This half housing carries the left side of a dancing toy's drive; positions are mm forward and up from the crankshaft, and left or right of the mid-plane. It holds the crankshaft's 7 mm journal (12 to 17 left), a 3 mm guide rod at (0, -20), 2 mm gear axles at (9.7, 8.1), (7.8, 18.4) and (12.3, 28), and at (12.3, 37.5) a motor 25 mm long, 20.1 mm round and 15.1 mm over its flats, whose front face lies in the joint with the right half, 4.9 right, and whose tags and leads leave to the left; the right half's screws come at (9.2, -14.2), (-7.3, 24.3) and (21, 15.3). Outside, at (0, 20), a leg bar slides from 17.5 left and a shoulder lever with a 4.8 mm bore turns between 21.2 and 25.3 left under a link force of 17 N, a body screw, driven from the front into a boss that ends 5 behind the crankshaft, holds the housing at 27 left and 36 up, the left hand's two leads pass at (-9.8, 32.5), 20 left, and 100,000 are needed a year.

Every axis but the body screw's runs left to right, so I mould the half in ABS and draw it that way; seats, bores and posts then form without side cores. The walls are 1.4 mm.

The axles sit in posts 4.1 mm across that rise from the floor to just short of the gears. The motor's can lies between three ribs, and its tail in a pocket that stands out from the side wall. A window of 17.6 by 11.4 mm in the pocket's end passes the tags and leads.

One outside post, about 4.7 mm at its root, guides the leg bar and carries the lever. The link pulls 5.5 mm from the wall, so 17 N × 5.5 mm on a section of 10 mm³, less its screw hole, gives under 10 MPa. A screw in the post's end keeps the lever on.

Two of the three screw posts end in spigots 4.4 mm across and 1.5 mm high, which line up the halves. A slotted ear takes the body screw.

CAD program (build123d, mm):

```python
"""Left gearbox half. From the crankshaft at the toy's mid-plane, x runs forward, y up and z to the right.
CRANK_Z, SHOULDER_Z and the second figure of MOUNT are heights above the ground on which the toy stands."""

from functools import cache
from math import cos, radians, sin, sqrt, tan
from build123d import *

X, Y, Z = Vector(1, 0, 0), Vector(0, 1, 0), Vector(0, 0, 1)
PILOT_D = 1.8
PILOT_DEPTH = 5.8
CLEAR_D = 2.4
COUNTERBORE_D = 4.7
TUBE_D = 7.4
SEAT_T = 1.5
LEAD_IN = 0.4  # chamfer of bores and pins that go together
CRANK_Z = 65.5
GUIDE_DROP = 20
GUIDE_D = 3
AXLE_D = 2
AXLE_L = 16
MODULE = 0.5
OUT_MODULE = 0.6
MOTOR_TEETH, FIRST_TEETH, PINION_TEETH, WHEEL_TEETH = 8, 30, 10, 32
TRAIN_ANGLES = (40, 100, 65, 90)  # from the crankshaft to each next axis
BOX = [(-4.5, -24.5), (7, -24.5), (25, 1), (25, 47.6), (-6, 47.6), (-12.4, 22), (-12.4, -5)]  # about the crankshaft
BOX_X, BOX_WALL, BOX_SPIGOT, BOX_SCREWS = 17.1, 1.4, 1.5, ((9.2, -14.2), (-7.3, 24.3), (21, 15.3))
MOTOR_X, MOTOR_D, MOTOR_FLATS, MOTOR_L, MOTOR_NOSE_D, MOTOR_PLAY = 4.9, 20.1, 15.1, 25, 6.15, 0.3  # FA-130 can
TAIL_WINDOW = (17.6, 11.4)  # passes the motor's tags with their capacitor, leads and plug
GEAR_X, WHEEL_W, PINION_W, GEAR_HUB = (3, 6.5, 10), 2, 4.5, 0.5  # third, second, first gear: where each wheel starts
HUB_X = 12
HUB_D = {1: 8, -1: 7}
MOUNT = (27, 101.5)
MOUNT_Y = -5
MOUNT_T = 3.2
WIRE_PEG = (-7.9, 32.5)
PIN_D = 4.6
LEVER_X = (21.2, 24.1, 25.3, 30.9)
SHOULDER_Z = 85.5


def polar(r, angle, origin=(0, 0)):
    return origin[0] + r * cos(radians(angle)), origin[1] + r * sin(radians(angle))


def train():
    """Axes of the output gear, the three compound gears and the motor, about the crankshaft."""
    sums = (OUT_MODULE * (PINION_TEETH + WHEEL_TEETH), *[MODULE * (PINION_TEETH + WHEEL_TEETH)] * 2, MODULE * (MOTOR_TEETH + FIRST_TEETH))
    axes = [(0, 0)]
    for both, angle in zip(sums, TRAIN_ANGLES):
        axes.append(polar(both / 2, angle, axes[-1]))
    return axes


AXES = train()
POST_RISE = SHOULDER_Z - CRANK_Z
AXLE_X = [x - (PINION_W - WHEEL_W - GEAR_HUB) / 2 - AXLE_L / 2 - shift for x, shift in zip(GEAR_X, (0, 0, 1.3))]


def peg(at, way, d, length, draft=1.0):
    """A round post or core pin: d across at its start, narrowing by the draft."""
    plane, tip = Plane(Vector(at), z_dir=way), d / 2 - length * tan(radians(draft))
    return Solid.make_cone(d / 2, tip, length, plane) if draft else Solid.make_cylinder(d / 2, length, plane)


def rounded(w, h, r):
    wire = Wire.make_rect(w, h)
    return wire.fillet_2d(r, wire.vertices()) if r else wire


def block(at, way, w, h, length, draft=1.0, r=0.0):
    """A rib, pad or window, w along x (along y, if it points along x) by h at its start, narrowing by the draft."""
    plane, lean = Plane(Vector(at), x_dir=Y if abs(way.X) > 0.9 else X, z_dir=way), length * tan(radians(draft))
    return Solid.make_loft([plane * rounded(w, h, r), plane.offset(length) * rounded(w - 2 * lean, h - 2 * lean, r and r - lean)], ruled=True)


def path(points, plane=Plane.XY):
    """A closed face through points. A point in a list of its own is the middle of an arc."""
    spots = [plane.from_local_coords(p[0] if isinstance(p, list) else p) for p in (*points, points[0])]
    edges, k = [], 0
    while k < len(points):
        arc = k + 1 < len(points) and isinstance(points[k + 1], list)
        edges.append(Edge.make_three_point_arc(*spots[k : k + 3]) if arc else Edge.make_line(*spots[k : k + 2]))
        k += 2 if arc else 1
    return Face(Wire(edges))


def turned(profile, at, axis, seam):
    """A profile of (along the axis, radius), turned all round."""
    return Solid.revolve(path(profile, Plane(Vector(at), x_dir=axis, z_dir=axis.cross(seam))), 360, Axis(at, axis))


def stud(at, way, d, length, draft=0.6, lead=LEAD_IN):
    """A peg with a lead-in at its tip."""
    tip = d / 2 - length * tan(radians(draft))
    return turned([(0, 0), (0, d / 2), (length - lead, tip), (length, tip - lead), (length, 0)], at, way, Y if abs(way.X) > 0.9 else X)


def bore(at, way, d, length, draft=0.0, lead=LEAD_IN):
    """A core pin that leaves a lead-in at the hole's mouth."""
    end = d / 2 - length * tan(radians(draft))
    return turned([(0, 0), (0, d / 2 + lead), (lead, d / 2), (length, end), (length, 0)], at, way, Y if abs(way.X) > 0.9 else X)


def less(a, *others):
    return Compound(a.cut(*others).solids())


def motor_section(gap):
    r, flat = MOTOR_D / 2 + gap, MOTOR_FLATS / 2 + gap
    x = sqrt(r * r - flat * flat)
    return path([(x, -flat), [(r, 0)], (x, flat), (-x, flat), [(-r, 0)], (-x, -flat)])


def pilot(at, way, depth=PILOT_DEPTH):
    return peg(at, way, PILOT_D, depth, 0.6)


def screw_way(at, way, length):
    """Clearance hole and counterbore of a tapping screw, from the face that is drawn tight toward the screw's head."""
    return [peg(Vector(at) - way * 0.5, way, CLEAR_D, SEAT_T + 1, 0), peg(Vector(at) + way * SEAT_T, way, COUNTERBORE_D, length, -0.6)]


def box_face(depth, z):
    wire = Wire.make_polygon([(x, y, 0) for x, y in BOX])
    wire = wire.fillet_2d(5, wire.vertices())
    return Pos(0, 0, z) * Face(wire.offset_2d(-depth) if depth else wire)


def gearbox_half(side):
    """side 1 is the right half; the two meet at the motor's front face."""
    way, split_at, floor = side * Z, MOTOR_X, BOX_X - BOX_WALL
    deep = BOX_X - side * split_at
    with BuildPart() as half:
        extrude(box_face(0, split_at), deep, dir=way, taper=0.6)
        extrude(box_face(BOX_WALL, split_at), deep - BOX_WALL, dir=way, taper=0.6, mode=Mode.SUBTRACT)
        add([peg((x, y, split_at), way, TUBE_D - 0.4, deep - 1, -0.6) for x, y in BOX_SCREWS])

        # Bearings of the crankshaft, seats of the guide rod and the axles
        add([peg((x, y, side * (HUB_X + 1)), way, d + 3, floor - HUB_X, -1) for x, y, d in ((0, 0, HUB_D[side]), (0, -GUIDE_DROP, GUIDE_D))])
        for y, d in ((0, HUB_D[side] + 0.12), (-GUIDE_DROP, GUIDE_D + 0.05)):
            add([peg((0, y, side * HUB_X), way, d, 8, -0.6), peg((0, y, side * BOX_X), -way, d + 2 * LEAD_IN + 0.1, 0.6, 45)], mode=Mode.SUBTRACT)
        add(peg((0, -GUIDE_DROP, side * (HUB_X + 1)), way, GUIDE_D + 2 * LEAD_IN, 0.6, 45), mode=Mode.SUBTRACT)
        for k, (at, wheel, axle) in enumerate(zip(AXES[1:4], GEAR_X, AXLE_X)):
            top = wheel + WHEEL_W + GEAR_HUB + 0.4 if side > 0 else wheel - PINION_W - 0.2
            end = axle + AXLE_L + 0.1 if side > 0 else axle - 0.1
            add(peg((*at, top), way, 4.1, floor - side * top + 0.5, -0.5))
            add(bore((*at, top), way, AXLE_D + 0.12, side * (end - top), 0.55), mode=Mode.SUBTRACT)
            if BOX_X - side * end > 3 and k < 2:
                add(peg((*at, end + side * 1.2), way, 1.9, BOX_X, -0.6), mode=Mode.SUBTRACT)

        # The shoulder post, which guides the leg and carries the lever, and a peg behind which the hand's leads are fixed
        face = side * (LEVER_X[2] + 0.1)
        add([stud((0, POST_RISE, side * floor), way, PIN_D + 0.1, abs(face) - floor, 0.5), peg((*WIRE_PEG, side * floor), way, 2.2, 6)])
        add(pilot((0, POST_RISE, face), -way, abs(face) - BOX_X), mode=Mode.SUBTRACT)

        # The motor's tail lies in a pocket with a window, its can between three ribs and an axle's seat, its nose in an open collar
        at, (u, v) = Pos(*AXES[4]), AXES[4]
        if side > 0:
            add(less(peg((u, v, split_at + 0.1), way, 9.4, deep - 1, -0.6), bore((u, v, split_at + 0.1), way, MOTOR_NOSE_D + 0.1, 2.5, lead=0.6),
                peg((u, v, split_at + 2), way, MOTOR_NOSE_D + 0.15, deep, -0.6), peg((*AXES[3], split_at), way, MODULE * (FIRST_TEETH + 2) + 0.8, deep, 0.6)))
        else:
            tail = split_at - MOTOR_L - MOTOR_PLAY
            extrude(at * Pos(0, 0, 0.5 - BOX_X) * motor_section(1.5), BOX_WALL - tail - BOX_X + 0.5, dir=way, taper=0.6)
            ribs = ((u - MOTOR_D / 2 - 1.4, v, 3.6, 1.2), (u + MOTOR_D / 2 + 0.9, v, 2, 1.2), (u, v + MOTOR_FLATS / 2 + 0.7, 1.2, 1.8))
            add([block((x, y, 0), way, w, h, floor + 0.5, -0.5) for x, y, w, h in ribs])
            extrude(at * Pos(0, 0, split_at + 1) * motor_section(0.36), MOTOR_L + MOTOR_PLAY + 1, dir=way, taper=0.55, mode=Mode.SUBTRACT)
            extrude(at * motor_section(0.9), 1.5, dir=way, taper=30, mode=Mode.SUBTRACT)
            add(block((u, v, tail + 1), way, *TAIL_WINDOW, 4, 0, 3), mode=Mode.SUBTRACT)

        # Screws between the halves, two of them in spigots, and the ear for the body screw
        for k, (x, y) in enumerate(BOX_SCREWS):
            spigot = BOX_SPIGOT * (k < 2)
            if side > 0:
                add(screw_way((x, y, split_at + spigot), way, deep) + ([bore((x, y, split_at), way, 4.5, spigot + 0.1)] if spigot else []), mode=Mode.SUBTRACT)
            else:
                if spigot:
                    add(stud((x, y, split_at - 1), Z, 4.4, spigot + 1, 0, 0.3))
                add([pilot((x, y, split_at + spigot), way), peg((x, y, split_at - PILOT_DEPTH - 1.2), way, COUNTERBORE_D - 0.4, deep, -0.6)],
                    mode=Mode.SUBTRACT)
        x, y = MOUNT_Y + MOUNT_T / 2, MOUNT[1] - CRANK_Z
        add(block((x, y, side * (MOUNT[0] + 2.6)), -way, MOUNT_T, 7, MOUNT[0] + 3 - BOX_X, -0.5))
        add(block((x, y, side * (MOUNT[0] - CLEAR_D / 2)), way, MOUNT_T + 2, CLEAR_D, 5, -0.6), mode=Mode.SUBTRACT)
    return half


@cache
def make_left_gearbox():
    return gearbox_half(-1).part


result = make_left_gearbox()
```
